Two batteries, 12.6 kg together, stand in the front of a walker's frame and need a floor under them. Datum: the centre line, and the middle line of the front cross member; distances run rearward.

The frame's top is level. Its cross member has a flat 30 mm wide on the datum line. Its side rails offer M4 threads at 239.1 mm either side, 77.7 back, and at 259.4 mm, 165.4 back. The batteries cover 362 × 77 mm, centred 45 back. Their hold-down strap is screwed at 200 mm either side, 45 back. An upright wall stands across the rear on a foot from 158 to 184 back, screwed at 0 and 180 mm either side, 175 back. All these screws are M4, driven from above.

Side panels, which go on after the floor, limit the half width to 246 mm in front and 296 mm at the rear; their front flanges stand 31.5 mm ahead of the datum. Indoor use; make 5 a year.

A flat plate is enough, because its neighbours stiffen it: the cross member in front, the rails at the sides and the upright wall along the rear. I use 2 mm DC01, laser-cut and painted. If the sheet carried all 124 N alone over a 500 mm span, the moment would be 7.8 N m on a section 216 mm deep, or 54 MPa.

Four 4.5 mm holes take the screws into the rails. Strap and wall are screwed from above where nobody can hold a nut, so five M4 nuts are pressed in from below, in 5.4 mm holes.

The side edges stay 6.5 mm from the side panels and the front edge 2.5 mm from their flanges, so the panels go on afterwards without scraping the floor. The rear edge ends 3 mm behind the wall's foot. The corners have a 5 mm radius.

The part in build123d (millimetres):

```python
"""Floor. x runs across from the centre line, y rearward and z up from the frame's top.
The middle line of the front cross member, the brief's datum, lies at y = -505."""

import math
from functools import cache
from build123d import *

CLEAR = {3: 3.4, 4: 4.5, 5: 5.5, 6: 6.6}  # clearance holes
CLINCH = {3: (4.2, 6.3, 1.5), 4: (5.4, 7.9, 2)}  # self-clinching nuts: hole, body, height
SHEET = 2
TAPER = 13  # each side of the box closes in toward the front
FRONT_Y, FRONT_HALF = -540, 247
PANEL_Y = -45
RAIL_INSET = 33
RAIL_SCREWS = (110, 310, 400)  # along the side panel
WALL_Y = -346
WALL_SCREWS = (-180, 0, 180)
FLOOR_REAR, FLOOR_FRONT = -318, -534
BATTERY_Y = -460
STRAP_SCREW = 200
Z = Vector(0, 0, 1)
UP = (Align.CENTER, Align.CENTER, Align.MIN)


def sin(a):
    return math.sin(math.radians(a))


def cos(a):
    return math.cos(math.radians(a))


def tan(a):
    return math.tan(math.radians(a))


def side_x(y, inset=0):
    """Half the box's width at y, inset from the side panel's face."""
    return FRONT_HALF + (y - FRONT_Y) * tan(TAPER) - inset / cos(TAPER)


ALONG, INWARD = Vector(-sin(TAPER), -cos(TAPER), 0), Vector(-cos(TAPER), sin(TAPER), 0)


def at(point, z=Z, x=None):
    return Location(Plane(origin=Vector(point), x_dir=x, z_dir=z))


def on_side(side, s, z, inset=0):
    """A point s along the side panel from its rear edge."""
    p = Vector(side_x(PANEL_Y), PANEL_Y, z) + ALONG * s + INWARD * inset
    return Vector(side * p.X, p.Y, p.Z)


def outline(points, plane=Plane.XY):
    """A polygon; a third number rounds that corner."""
    area = sum(a[0] * b[1] - b[0] * a[1] for a, b in zip(points, [*points[1:], points[0]]))
    with BuildSketch(plane) as shape:
        Polygon(*[p[:2] for p in (points if area > 0 else points[::-1])], align=None)
        for p in points:
            if len(p) > 2 and p[2]:
                fillet(shape.vertices().sort_by_distance((p[0], p[1], 0))[0], p[2])
    return shape.sketch


def both_halves(points):
    return [*points, *[(-p[0], *p[1:]) for p in reversed(points)]]


def ear_points(x, span, z):
    return [(x - span / 2, z), (x + span / 2, z)]


def pegs(points, d, length, way=Z, mode=Mode.ADD):
    with Locations(*[at(p, way) for p in points]):
        Cylinder(d / 2, length, align=UP, mode=mode)


def holes(points, d, depth, way=Z, mouth=0):
    """Holes from the points along way; mouth is the diameter of a 90 degree countersink or lead-in."""
    pegs(points, d, depth, way, Mode.SUBTRACT)
    if mouth:
        with Locations(*[at(p, way) for p in points]):
            Cone(mouth / 2, d / 2, (mouth - d) / 2, align=UP, mode=Mode.SUBTRACT)


def clinch_holes(points, d, depth, way=Z):
    holes(points, CLINCH[d][0], depth, way)


def floor_screws():
    return [tuple(on_side(side, s, 0, RAIL_INSET))[:2] for side in (-1, 1) for s in RAIL_SCREWS[1:]]


def floor_nuts():
    return [(x, WALL_Y + 16) for x in WALL_SCREWS] + ear_points(0, 2 * STRAP_SCREW, BATTERY_Y)


@cache
def make_floor():
    with BuildPart() as floor:
        extrude(outline(both_halves([(side_x(FLOOR_FRONT, 8), FLOOR_FRONT, 5), (side_x(FLOOR_REAR, 8), FLOOR_REAR, 5)])), SHEET)
        holes(floor_screws(), CLEAR[4], SHEET)
        clinch_holes(floor_nuts(), 4, SHEET)
    return floor.part


result = make_floor()
```
